A robot's wrist swings ±145° on this fixed stub, at up to 75 rpm, with as much as 0.9 kN pressing sideways on its bearing. The stub is held against a gear ring of Ø50 by eight M3 screws on Ø44, which reach 4 mm past the ring's face, and a Ø38 × 2 mm pilot on the ring centres it. Measured from that face, a 50 × 56 × 4 mm shaft seal runs from 3.5 to 7.5 mm, a 1 mm shim lies from 8 to 9 mm and a 45 × 55 × 6 mm ball bearing from 9 to 15 mm, while a Ø36 gear cup turns inside; there is grease on one side of the seal and wiped-off tea on the other, and 400 are made a year.

Seal and bearing set the outside: a Ø50 flange for the lip, then a step down to Ø45 for the inner ring, 15 mm long in all. The bearing's journal is turned 0.01 mm under size, because that ring must slide on when the wrist is put together.

The bore is Ø38 throughout. It takes the gear ring's pilot and leaves 1 mm all round the turning cup. Both diameters and the bore are turned in one chucking, so that they run true to each other.

Strength is no issue. The load acts 12 mm from the ring's face, so 0.9 kN gives 10.8 N m, and a 45/38 mm tube would see under 3 MPa.

I use 303 stainless, since the lip's track is wetted from outside and must not rust. The eight threads are drilled 6 mm deep into the 8 mm flange and end blind, so no grease leaks past the screws.

CAD program (build123d, mm):

```python
"""J5 journal. The gear ring's face lies at z = 17.5, and the stub runs down from it to z = 2.5."""

import math
from typing import NamedTuple
from build123d import *

LEAD, FIT = 0.5, 0.04  # lead-in of bores and spigots; what comes off a spigot
PITCH = {3: 0.5, 4: 0.7, 5: 0.8, 6: 1, 8: 1.25, 10: 1.5}
X, Y, Z = Vector(1, 0, 0), Vector(0, 1, 0), Vector(0, 0, 1)


class Side(NamedTuple):
    """A flat face square to an axis: the way it looks and where it lies. Spots on it are (x, y), (x, z) or (y, z)."""

    way: str
    at: float

    @property
    def normal(self):
        return {"X": X, "Y": Y, "Z": Z}[self.way[1]] * (1 if self.way[0] == "+" else -1)

    @property
    def plane(self):
        return {"X": Plane.YZ.offset(self.at), "Y": Plane.XZ.offset(-self.at), "Z": Plane.XY.offset(self.at)}[self.way[1]]

    def out(self, by):
        return Side(self.way, self.at + by * (1 if self.way[0] == "+" else -1))

    def behind(self, by):
        """The opposite face of a wall that is so thick."""
        return Side({"+": "-", "-": "+"}[self.way[0]] + self.way[1], self.out(-by).at)

    def point(self, spot):
        return self.plane.from_local_coords(spot)

    def places(self, spots):
        return [Plane(self.point(spot), self.plane.x_dir, self.normal).location for spot in spots]


def polar(r, angle, centre=(0, 0)):
    return centre[0] + r * math.cos(math.radians(angle)), centre[1] + r * math.sin(math.radians(angle))


def ring(pcd, count, centre=(0, 0), turn=0):
    """A bolt circle whose holes straddle the direction turn."""
    return [polar(pcd / 2, turn + (k + 0.5) * 360 / count, centre) for k in range(count)]


def spun(profile):
    """A solid of revolution about Z, from its corners (radius, z)."""
    return Solid.revolve(Face(Wire.make_polygon([(r, 0, z) for r, z in profile])), 360, Axis.Z)


def cut(*solids):
    add(list(solids), mode=Mode.SUBTRACT)


def tap_drill(m):
    return round(m - PITCH[m], 1)


def drill_depth(m, depth):
    return depth + 3 * PITCH[m]


def tap_shape(m, depth, drilled=0):
    core, floor = tap_drill(m) / 2, drilled or drill_depth(m, depth)
    return spun([(0, 0), (m / 2, 0), (m / 2, -depth), (core, -depth), (core, -floor), (0, -floor - core / math.tan(math.radians(70)))])


def tapped(side, spots, m, depth, drilled=0):
    cut(*[place * tap_shape(m, depth, drilled) for place in side.places(spots)])


WAVE_CUP_L = 23.5
SPLINE_D = 50
SPLINE_T = 6
SPLINE_PILOT = 38
SPLINE_HOLES = ring(44, 8)
SPLINE_FACE = WAVE_CUP_L - SPLINE_T
MAIN_BEARING = (45, 55, 6)
SLIDE = 0.01
J5_OUTPUT = Side("-Y", -18.5)
J5_SHIM = 1
J5_SHOULDER, JOURNAL_THREAD, JOURNAL_DRILLED = J5_OUTPUT.out(2.5), 4.6, 6


def lathed(profile):
    """The blank of a turned piece, from the corners of its half section; a third size rounds a corner."""
    with BuildSketch(Plane.XZ) as section:
        Polygon(*(corner[:2] for corner in profile), align=None)
        for r, z, radius in (corner for corner in profile if len(corner) > 2):
            fillet(section.vertices().sort_by_distance((r, z, 0))[0], radius)
    return Solid.revolve(section.sketch.face(), 360, Axis.Z)


JOURNAL_END = J5_OUTPUT.at - J5_SHOULDER.at
JOURNAL_STEP, JOURNAL_FACE = JOURNAL_END + MAIN_BEARING[2] + J5_SHIM, Side("+Z", SPLINE_FACE)


def j5_journal_profile():
    """The circular spline is screwed to its flange, on which the seal runs; the cup passes through it."""
    bore, seat, flange, low, top = SPLINE_PILOT / 2, (MAIN_BEARING[0] - SLIDE) / 2, (SPLINE_D - FIT) / 2, JOURNAL_END, SPLINE_FACE
    return [(bore, low), (seat - LEAD, low), (seat, low + LEAD), (seat, JOURNAL_STEP), (flange - LEAD, JOURNAL_STEP), (flange, JOURNAL_STEP + LEAD), (flange, top),
            (bore + 0.3, top), (bore, top - 0.3)]


with BuildPart() as part:
    add(lathed(j5_journal_profile()))
    tapped(JOURNAL_FACE, SPLINE_HOLES, 3, JOURNAL_THREAD, JOURNAL_DRILLED)

result = part.part
```
